- Front casing of a servo motor. It bolts the motor to a machine and carries front bearing, seal and brake.
- Datum: shaft axis and mounting face; z rearward, y up.
- Machine: pilot 114.3 h7, 3.5 high; four M12 with 24 mm washers, 200 circle, at 45°.
- Seal 65 × 10, flush with the pilot.
- Steel bearing liner 88.1 × 17.5 from z 11. Bearing ends at z 29, under a 108 mm retainer: four M4, radius 48, at 45°.
- Brake 143.94 across, seated at z 34: three M5, radius 64.5, at 0, 120, 240°.
- Next casing at z 70: spigot 159.95 × 7 with O-ring; four M6 from the front, radius 91, from 60°; 4 mm dowel at (−29, −80).
- Socket facing up at x 8, z 15.5: hole 17, M3 at 18.26 pitch.
- Loads: 43 N m; 2,000 N at the bearing.
- Coolant splash; 90 °C.
- 1,500 a year.

One piece has to line up pilot, seal, bearing, brake and spigot, so all these seats are turned in a single casting. A356 from a gravity die suits 1,500 a year. It is cast flange up, and a slide forms the top.

The flange is 16 mm thick. Behind it the body's corners step in to 87.6 mm from the axis, so a 24 mm washer at radius 100 lies flat with 0.4 mm to spare.

The bearing's boss ends at z 28.75, 0.25 mm short of the bearing, so the retainer presses on the ring first. Six ribs join boss and wall. Three are 15 mm wide at the foot and are turned to seat and centre the brake; the other three are 8 mm wide and stay clear of it.

The spigot bore is 160 mm and opens with a 1.5 mm long lead-in for an O-ring. The socket stands on a pad milled flat at y 96. Seats and mounting face stay free of paint.

CAD program (build123d, mm):

```python
"""Flange housing."""

from functools import cache
from math import cos, radians, sin, sqrt, tan
from build123d import *

SIDE = 174
HALF = SIDE / 2
BAND, BAND_R = 54, 4                    # half the width of each flat, and its edge
DIAGONAL, ROOT_R = 68.5, 4              # where the stepped corner's slant begins; it clears an ISO 7089 M12 washer
FLANGE_T, FLANGE_CORNER = 16, 12
MOUNT_PCD, MOUNT_D = 200, 15            # for M12 bolts
PILOT_D, PILOT_H = 114.3, 3.5
HOUSING_L = 70
DRAFT, SIDE_DRAFT, PAD_DRAFT = 1.5, 1, 2    # gravity die castings
STOCK, FLAT_STOCK = 1.5, 1.2            # for machining
BLEND = 1.5                             # at the foot of pads and bosses
ROOM_R = 76
CAST_R = 3
LEAD_IN, ROOT = 0.5, 0.5                # chamfers, and the radius in a turned corner
EDGE_BREAK, EDGE_RUN_OUT = 0.3, 58      # on the cut edges of flange and pad, and where it runs out behind the flange's corners
PITCH = {3: 0.5, 4: 0.7, 5: 0.8, 6: 1, 8: 1.25}
CLEAR = {3: 3.4, 4: 4.5, 5: 5.5, 6: 6.6}                                      # ISO 273
COUNTERBORE = {3: 6, 4: 8, 5: 9.5, 6: 11}
THREAD_DEPTH = {"face": 19, "tie": 17, "cover": 13, "brake": 12, "box": 9, "small": 8, "post": 6.5}
BOLT_R = 91
FACE_ANGLE = 60
FACE_SINK = 6.5
CLOCK_D = 4
CLOCK_DEPTH = 7
CLOCK_AT = (-29, -80)
CLOCK_PLAY = 0.2                                                              # the spigot centres, the dowel only clocks
SPIGOT_D = 160
SPIGOT_L = 7
FRONT_BEARING, FRONT_BEARING_Z = (40, 80, 18), 11                             # 6208
FRONT_SEAL = (40, 65, 10)                                                     # DIN 3760
SEAT_WALL = 4
FRONT_SHOULDER_D, THROAT_D = 70, 60                                           # housing bores beside the front bearing
BOSS_D = 108
RETAINER_R = 48
RETAINER_NIP = 0.25
FRONT_WALL, RIB_T = 14, 7
RETAINER_Z = FRONT_BEARING_Z + FRONT_BEARING[2]
FRONT_SEAT_D = FRONT_BEARING[1] + 2 * SEAT_WALL
BRAKE_Z = 34
BRAKE_D = 144
BRAKE_R = 64.5
BRAKE_PILOT_H = 4
BRAKE_MOUNTS = (0, 120, 240)
BRAKE_POSTS = (60, 180, 300)
SMALL = dict(flange=25.4, thick=2, pitch=18.26, shell=15.9, bore=12, long=14, barrel=15.9, hole=17, back=5, thread=1.06)      # MS3102A10SL-3P
PAD_X, PAD_Z, PAD_W, PAD_Y, PAD_R, PAD_HOLE_DEPTH = 8, 15.5, 26, 96, 2.5, 30


def turn(point, angle):
    """A point of the plane, turned about the origin; a corner radius stays with it."""
    c, s = cos(radians(angle)), sin(radians(angle))
    return (point[0] * c - point[1] * s, point[0] * s + point[1] * c, *point[2:])


def circle_of(radius, angles):
    return [turn((radius, 0), a) for a in angles]


def four(radius, first):
    return circle_of(radius, range(first, first + 360, 90))


def square(pitch):
    return [turn((pitch / 2, pitch / 2), a) for a in range(0, 360, 90)]


def box_corners(x0, y0, x1, y1, radius):
    return [(x0, y0, radius), (x1, y0, radius), (x1, y1, radius), (x0, y1, radius)]


def lean(height, draft=DRAFT):
    return height * tan(radians(draft))


def figure(corners, plane=Plane.XY):
    """A sketch through (x, y) corners; a third number rounds that corner."""
    with BuildSketch(plane) as sketch:
        with BuildLine():
            Polyline([c[:2] for c in corners], close=True)
        make_face()
        for x, y, radius in (c for c in corners if len(c) > 2):
            fillet(sketch.vertices().sort_by_distance((x, y, 0))[0], radius)
    return sketch.sketch


def prism(corners, start, end, draft=0, plane=Plane.XY):
    """A figure drawn from one level to another; it narrows by the draft on its way."""
    face = figure(corners, plane.offset(start)).face()
    with BuildPart() as part:
        extrude(face if end > start else -face, abs(end - start), taper=draft)
    return part.part


def turned(corners):
    """A (radius, z) profile revolved about z."""
    with BuildPart() as part:
        revolve(figure(corners, Plane.XZ), Axis.Z)
    return part.part


def boss(diameter, start, end, edge=1, root=BLEND):
    """A peg that blends into the face it stands on."""
    foot, sunk = diameter / 2 + lean(abs(end - start)), start + (1 if end < start else -1)
    return turned([(0, sunk), (foot + root + 0.5, sunk), (foot + root + 0.5, start), (foot, start, root), (diameter / 2, end, edge), (0, end)])


def edges_on(part, place, reach):
    """The edges that lie in the plane of a place, within reach of its origin."""
    return [e for e in part.edges().filter_by(Plane(place)) if abs(Plane(place).to_local_coords(e @ 0.5).Z) < 0.01 and all((e @ t - place.position).length < reach for t in (0, 0.5, 1))]


def drilled(diameter, depth, point=True):
    """A hole that runs down from z = 0 and ends in the drill's point, or flat."""
    return turned([(0, 0), (diameter / 2, 0), (diameter / 2, -depth), (0, -depth - point * 0.18 * diameter)])


def tap_drill(size):
    return round(size - PITCH[size] + 0.001, 1)


def tapped(size, depth):
    """A blind thread at its major diameter; the tap drill goes three pitches deeper."""
    core, end = tap_drill(size) / 2, depth + 3 * PITCH[size]
    return turned([(0, 0), (size / 2, 0), (size / 2, -depth), (core, -depth), (core, -end), (0, -end - 0.36 * core)])


def counterbored(size, sink, depth):
    return turned([(0, 0), (COUNTERBORE[size] / 2, 0), (COUNTERBORE[size] / 2, -sink), (CLEAR[size] / 2, -sink), (CLEAR[size] / 2, -depth), (0, -depth)])


def rearward(z, points=((0, 0),)):
    """Places on a face that looks to the rear."""
    return [Pos(x, y, z) for x, y in points]


def forward(z, points=((0, 0),)):
    """Places on a face that looks to the front."""
    return [Pos(x, y, z) * Rot(180, 0, 0) for x, y in points]


def upward(x, y, z, points=((0, 0),)):
    """Places on a face that looks up; their own y points to the front."""
    return [Pos(x, y, z) * Rot(-90, 0, 0) * Pos(*p) for p in points]


def body_outline(grow=0, flat=HALF, edge=BAND_R):
    """Four flats with stepped corners, grown all round for draft."""
    band, slant = BAND + grow, DIAGONAL + grow * tan(radians(22.5))
    quarter = [(flat + grow, -band, edge + grow), (flat + grow, band, edge + grow), (slant, band, ROOT_R - grow), (band, slant, ROOT_R - grow)]
    return [turn(p, a) for a in range(0, 360, 90) for p in quarter]


def cast_body(wide, narrow, grow, draft=SIDE_DRAFT):
    return prism(body_outline(grow, HALF + FLAT_STOCK), wide, narrow, draft)


def between_flats(start, end, top=HALF, stock=0):
    """What is left between the milled ends and flats."""
    return prism([c[:2] for c in box_corners(-HALF - stock, -HALF - stock, HALF + stock, top, 0)], start, end)


FACE_SCREWS = four(BOLT_R, FACE_ANGLE)
MOUNT_HOLES, RETAINER_SCREWS = four(MOUNT_PCD / 2, 45), four(RETAINER_R, 45)


@cache
def flange_housing_casting():
    flat = HALF + FLAT_STOCK + lean(HOUSING_L + STOCK)
    corner = SIDE - FLANGE_CORNER + lean(FLANGE_T / 2 + STOCK) * sqrt(2) - flat
    boss_z, seat_r, back = RETAINER_Z - RETAINER_NIP + STOCK, FRONT_SEAT_D / 2 - STOCK, HOUSING_L + STOCK
    rib_top, seal_z = BRAKE_Z + BRAKE_PILOT_H + STOCK, FRONT_SEAL[2] - PILOT_H - STOCK
    with BuildPart() as part:
        add(prism([turn(p, a) for a in range(0, 360, 90) for p in ((flat + 0.5, -corner + 0.5), (flat + 0.5, corner - 0.5))], -STOCK, FLANGE_T, DRAFT))
        add(cast_body(FLANGE_T, back, lean(HOUSING_L - FLANGE_T, SIDE_DRAFT)))
        add(boss(PILOT_D + 2 * STOCK, -STOCK, -PILOT_H - STOCK))
        add(between_flats(-20, back, stock=10), mode=Mode.INTERSECT)
        # pad for the brake socket
        pad, w = upward(PAD_X, HALF, PAD_Z)[0], PAD_W / 2 + lean(PAD_Y - HALF, PAD_DRAFT)
        add(pad * prism(box_corners(-w, -w, w, w, PAD_R), 0, PAD_Y - HALF + 1, PAD_DRAFT))
        fillet(edges_on(part, pad, 1.5 * w), BLEND)
        # room for the brake, with the bearing's boss and the cored seats
        add(turned([(0, back), (ROOM_R + lean(back - FRONT_WALL), back), (ROOM_R, FRONT_WALL, CAST_R), (BOSS_D / 2 + 0.4, FRONT_WALL, CAST_R), (BOSS_D / 2, boss_z, 1),
                    (seat_r, boss_z), (seat_r - 0.5, FRONT_BEARING_Z + STOCK, 1.5), (THROAT_D / 2 - STOCK, FRONT_BEARING_Z + STOCK), (THROAT_D / 2 - STOCK - 0.3, seal_z),
                    (FRONT_SEAL[1] / 2 - STOCK - 0.3, seal_z, 1), (FRONT_SEAL[1] / 2 - STOCK, -PILOT_H - STOCK), (0, -PILOT_H - STOCK)]), mode=Mode.SUBTRACT)
        # six ribs; three of them are wide and carry the brake
        for angles, width, top in ((BRAKE_MOUNTS, 2 * RIB_T, rib_top), (BRAKE_POSTS, RIB_T, RETAINER_Z - 2)):
            rib = prism(box_corners(BOSS_D / 2 - 4, -width / 2 - 0.5, ROOM_R + 6, width / 2 + 0.5, 2), FRONT_WALL - 1, top, DRAFT)
            with Locations([Rot(0, 0, a) for a in angles]):
                add(rib)
    return part.part


def flange_housing_bore():
    """The turned inside, from the rear to the front."""
    seat, seal, boss_z, seal_z = FRONT_SEAT_D / 2, FRONT_SEAL[1] / 2, RETAINER_Z - RETAINER_NIP, FRONT_SEAL[2] - PILOT_H
    spigot, pilot_z, spigot_z = SPIGOT_D / 2, BRAKE_Z + BRAKE_PILOT_H, HOUSING_L - SPIGOT_L - 0.5
    rear = [(spigot + 0.6, HOUSING_L), (spigot, HOUSING_L - 1.5), (spigot, spigot_z), (ROOM_R, spigot_z), (ROOM_R, pilot_z),
            (BRAKE_D / 2 + LEAD_IN, pilot_z), (BRAKE_D / 2, pilot_z - LEAD_IN), (BRAKE_D / 2, BRAKE_Z), (BOSS_D / 2 + 1.5, BRAKE_Z), (BOSS_D / 2 + 1.5, boss_z),
            (seat + 1, boss_z), (seat, boss_z - 1), (seat, FRONT_BEARING_Z), (FRONT_SHOULDER_D / 2, FRONT_BEARING_Z), (FRONT_SHOULDER_D / 2, FRONT_BEARING_Z - 1), (THROAT_D / 2, FRONT_BEARING_Z - 1)]
    front = [(THROAT_D / 2, seal_z), (seal, seal_z), (seal, 1 - PILOT_H), (seal + 0.4, -PILOT_H)]
    return rear, front


def flange_face():
    """Pilot and mounting face, from the middle outward."""
    return [(PILOT_D / 2 - LEAD_IN, -PILOT_H), (PILOT_D / 2, LEAD_IN - PILOT_H), (PILOT_D / 2, 0, ROOT)]


def flange_outline(z, grow=0):
    """The flange's rim at that level: its cut corners are cast, and have draft."""
    corner = HALF - FLANGE_CORNER + lean(FLANGE_T / 2 - z) * sqrt(2) + grow * tan(radians(22.5))
    return [turn(p, a) for a in range(0, 360, 90) for p in ((HALF + grow, -corner), (HALF + grow, corner))]


def corner_break():
    """What the chamfer takes off the back of one corner of the flange; it runs out short of the body."""
    foot = FLANGE_T - 2 * EDGE_BREAK
    with BuildPart() as part:
        add(prism([c[:2] for c in box_corners(EDGE_RUN_OUT, EDGE_RUN_OUT, SIDE, SIDE, 0)], foot, FLANGE_T))
        add(prism(flange_outline(FLANGE_T, EDGE_BREAK), foot, FLANGE_T + 1, 45), mode=Mode.SUBTRACT)
    return part.part


with BuildPart() as part:
    add(flange_housing_casting())
    add(between_flats(-PILOT_H, HOUSING_L, top=PAD_Y), mode=Mode.INTERSECT)
    add(turned([*flange_face(), (SIDE, 0), (SIDE, -PILOT_H)]), mode=Mode.SUBTRACT)
    rear, front = flange_housing_bore()
    add(turned([(0, HOUSING_L), *rear, *front, (0, -PILOT_H)]), mode=Mode.SUBTRACT)
    with Locations(forward(0, MOUNT_HOLES)):
        add(drilled(MOUNT_D, FLANGE_T), mode=Mode.SUBTRACT)
    with Locations(forward(0, FACE_SCREWS)):
        add(counterbored(6, FACE_SINK, HOUSING_L), mode=Mode.SUBTRACT)
    with Locations(rearward(HOUSING_L, [CLOCK_AT])):
        add(drilled(CLOCK_D + CLOCK_PLAY, CLOCK_DEPTH), mode=Mode.SUBTRACT)
    with Locations(rearward(RETAINER_Z - RETAINER_NIP, RETAINER_SCREWS)):
        add(tapped(4, THREAD_DEPTH["brake"]), mode=Mode.SUBTRACT)
    with Locations(rearward(BRAKE_Z, circle_of(BRAKE_R, BRAKE_MOUNTS))):
        add(tapped(5, THREAD_DEPTH["cover"]), mode=Mode.SUBTRACT)
    with Locations(upward(PAD_X, PAD_Y, PAD_Z)):
        add(drilled(SMALL["hole"], PAD_HOLE_DEPTH, False), mode=Mode.SUBTRACT)
    with Locations(upward(PAD_X, PAD_Y, PAD_Z, square(SMALL["pitch"]))):
        add(tapped(3, THREAD_DEPTH["small"]), mode=Mode.SUBTRACT)
    # broken edges: the flange's rim and holes on its face and its back, and the pad's rim
    chamfer([e for e in edges_on(part, Pos(0, 0, 0), SIDE) if (e @ 0.5).length > ROOM_R], EDGE_BREAK)
    chamfer([e for e in edges_on(part, Pos(0, 0, FLANGE_T), SIDE) if e.is_closed], EDGE_BREAK)
    chamfer(part.faces().sort_by(Axis.Y)[-1].outer_wire().edges(), EDGE_BREAK)
    with Locations([Rot(0, 0, a) for a in range(0, 360, 90)]):
        add(corner_break(), mode=Mode.SUBTRACT)

result = part.part
```
